People drag our car charger by its cable, with up to 150 N. This part presses the 11 mm jacket onto a seat, so that no pull reaches the terminals. It is used at three places in each charger, 60,000 a year.

Measure from the cable's nominal axis above the middle of the seat. The seat is a rib, about 2 mm wide along the cable, hollowed to a 5 mm radius; its lowest point lies 4.5 mm below the axis. Two bosses, 7.4 mm across, stand 12 mm to either side. Their tops lie 3 mm below the axis and have holes for 3.5 mm tapping screws. Along the cable, a rubber grommet begins 4.6 mm from the middle at two of the places. At the third, everything must stay within 18 mm of the axis. Temperatures run from -25 to +50 °C.

The grip should not depend on how hard somebody turns a screwdriver. The feet therefore land on the boss tops, and geometry sets the squeeze. The arch has a 5 mm radius about the axis and the seat lies 4.5 mm below it, which leaves 9.5 mm for an 11 mm jacket: 1.5 mm of squeeze.

With friction of 0.3 on both sides, holding 150 N takes 150 / (2 x 0.3) = 250 N of clamping force. Glass-filled PA6 is stiff enough to keep pressing where a softer plastic would creep. Injection moulding suits 60,000 a year.

Arch and ears are both 3.2 mm thick, so they cool evenly. Below the axis the arch opens from 10 to 11 mm, which leads the jacket in and frees the mould's core. The piece is 8 mm wide and so ends 0.6 mm short of the grommet. Its 3.8 mm holes pass the 3.5 mm screws.

The model, in FreeCAD:

```python
"""Saddle."""

from math import acos, cos, pi, radians, sin, sqrt, tan

import FreeCAD as App
import Part
from FreeCAD import Vector

DRAFT, PIN_DRAFT = 1, 0.6
SADDLE_PITCH = 24
SADDLE_W = 8
SADDLE_BORE = 10
SADDLE_DROP = 3
SADDLE_T = 3.2


def post(d, root, tip, at=((0, 0),), draft=PIN_DRAFT):
    """Round posts or cored holes along z, d across at the tip and wider at the root."""
    height = abs(tip - root)
    root_radius = d / 2 + height * tan(radians(draft))
    return Part.makeCompound([
        Part.makeCone(root_radius, d / 2, height, Vector(x, y, root), Vector(0, 0, tip - root))
        for x, y in at
    ])


def pad(length, width, radius, root, tip, draft=DRAFT):
    """A pad or pocket along z that has the outline at its root and narrows toward its tip."""
    inset = abs(tip - root) * tan(radians(draft))
    return Part.makeLoft([
        oblong(length, width, radius, root),
        oblong(length - 2 * inset, width - 2 * inset, radius - inset, tip),
    ], True, True)


def oblong(length, width, radius, z):
    x, y = length / 2 - radius, width / 2 - radius
    corners = [
        Part.ArcOfCircle(Part.Circle(Vector(cx, cy, z), Vector(0, 0, 1), radius),
                         k * pi / 2, (k + 1) * pi / 2).toShape()
        for k, (cx, cy) in enumerate([(x, y), (-x, y), (-x, -y), (x, -y)])
    ]
    edges = []
    for k, corner in enumerate(corners):
        following = corners[(k + 1) % 4]
        start = corner.valueAt(corner.LastParameter)
        end = following.valueAt(following.FirstParameter)
        edges += [corner, Part.makeLine(start, end)]
    return Part.Wire(edges)


def row(x, y, count, pitch):
    return [(x, y + (k - (count - 1) / 2) * pitch) for k in range(count)]


ears = row(0, 0, 2, SADDLE_PITCH)

# Where the arch meets the top of the ears
outer = SADDLE_BORE / 2 + SADDLE_T
ear_top = SADDLE_T - SADDLE_DROP
arch_y = sqrt(outer**2 - ear_top**2)

# Where the bore meets the sloping sides of the mouth
bore = SADDLE_BORE / 2
mouth_y = (SADDLE_BORE + 1) / 2
slope = radians(80.5)
side_distance = mouth_y * sin(slope) - SADDLE_DROP * cos(slope)
angle = pi / 2 - slope - acos(side_distance / bore)
bore_y, bore_z = bore * cos(angle), bore * sin(angle)


def point(y, z):
    return Vector(-SADDLE_W, y, z)


profile = Part.Wire([
    Part.makeLine(point(-SADDLE_PITCH, -SADDLE_DROP), point(-SADDLE_PITCH, ear_top)),
    Part.makeLine(point(-SADDLE_PITCH, ear_top), point(-arch_y, ear_top)),
    Part.Arc(point(-arch_y, ear_top), point(0, outer), point(arch_y, ear_top)).toShape(),
    Part.makeLine(point(arch_y, ear_top), point(SADDLE_PITCH, ear_top)),
    Part.makeLine(point(SADDLE_PITCH, ear_top), point(SADDLE_PITCH, -SADDLE_DROP)),
    Part.makeLine(point(SADDLE_PITCH, -SADDLE_DROP), point(mouth_y, -SADDLE_DROP)),
    Part.makeLine(point(mouth_y, -SADDLE_DROP), point(bore_y, bore_z)),
    Part.Arc(point(bore_y, bore_z), point(0, bore), point(-bore_y, bore_z)).toShape(),
    Part.makeLine(point(-bore_y, bore_z), point(-mouth_y, -SADDLE_DROP)),
    Part.makeLine(point(-mouth_y, -SADDLE_DROP), point(-SADDLE_PITCH, -SADDLE_DROP)),
])

saddle = Part.Face(profile).extrude(Vector(2 * SADDLE_W, 0, 0))
saddle = saddle.common(pad(SADDLE_W, SADDLE_PITCH + SADDLE_W, 3, -SADDLE_DROP, SADDLE_BORE))
saddle = saddle.cut(post(3.8, -SADDLE_DROP, SADDLE_T, ears))

result = saddle.removeSplitter()
Part.show(result)
```
